Each jaw of a small robot gripper swings about a pivot 18 mm from the gripper's axis and needs a finger that carries a rubber pad to the workpiece. From that pivot, with x outward and z away from the gripper's axis, the jaw offers a flat at z = 0, 12 mm wide and running from its round hub, 13 mm in radius about the pivot, to x = 34, with M4 threads 8 mm deep at x = 20 and 29.5; the pad, 20 × 12 mm, is centred at x = 87 and sits on a face at z = 13 that looks toward the axis. It presses with 39 N, and from x = 40 on, the space up to 24 mm from the gripper's axis belongs to the workpiece; 600 fingers are needed a year, for a dry workshop.

The whole shape lies in one plane, so it is laser cut from 12 mm plate, as wide as the jaw. Only the jaw's seat and the screw holes are machined. In 6061 it adds little to what the jaw has to swing.

From the jaw the finger rises steeply and arches outward, which keeps the workpiece's space free, then comes back to the pad's face. At the top of the arch the finger is about 9.7 mm thick. The grip bends it there with 39 N × 36 mm = 1.4 Nm, or roughly 8 MPa, so it will not flex noticeably. The bends have 10 mm radii.

Over the jaw the finger is nearly 28 mm tall. The M4 heads are sunk about 15 and 17 mm into it in 8 mm counterbores, with 10 mm of metal below, so 16 mm screws reach 6 mm into the jaw.

The part in OpenSCAD (millimetres):

```openscad
// Finger. X runs outward from the gripper's foot and Z from the gripper's axis, so the jaw's pivot is at x = 53, z = 18.

$fn = 96;

CLEAR = 4.5;  // M4
SINK = 8;     // counterbore

JAW_TOP = 18;
JAW_T = 12;
FINGER = [[68, JAW_TOP], [88, JAW_TOP], [91, 29], [104, 35], [128, 31], [150, 31], [150, 36], [116, 43], [86, 46], [70, 42], [64, 28]];
FINGER_PAD_X = 140;
FINGER_R = 10;
FINGER_TOP = 46;
FINGER_HOLES = [[73, 0], [82.5, 0]];
FINGER_SINK = 18;  // depth of the counterbores below FINGER_TOP
eps = 1;

function unit(v) = v / norm(v);

// The arc that rounds corner p, on the way from a to b.
function rounded(a, p, b, r) =
    let (
        u = unit(a - p),
        v = unit(b - p),
        half = acos(u * v) / 2,
        centre = p + unit(u + v) * r / sin(half),
        first = p + u * r / tan(half) - centre,
        start = atan2(first.y, first.x),
        turn = sign(cross(-u, v)) * (180 - 2 * half),
        steps = ceil(abs(turn) * $fn / 360)
    )
    [for (i = [0:steps]) centre + r * [cos(start + turn * i / steps), sin(start + turn * i / steps)]];

module finger_outline() {
    n = len(FINGER);
    polygon([
        for (i = [0:n - 1])
            let (p = FINGER[i])
            each p.y > JAW_TOP && p.x < FINGER_PAD_X
                ? rounded(FINGER[(i + n - 1) % n], p, FINGER[(i + 1) % n], FINGER_R)
                : [p]
    ]);
}

module sunk_hole() {
    translate([0, 0, JAW_TOP - eps])
        cylinder(d = CLEAR, h = FINGER_TOP - JAW_TOP + 2 * eps);
    translate([0, 0, FINGER_TOP - FINGER_SINK])
        cylinder(d = SINK, h = FINGER_SINK + eps);
}

difference() {
    rotate([90, 0, 0])
        linear_extrude(height = JAW_T, center = true)
            finger_outline();
    for (p = FINGER_HOLES)
        translate(p)
            sunk_hole();
}
```
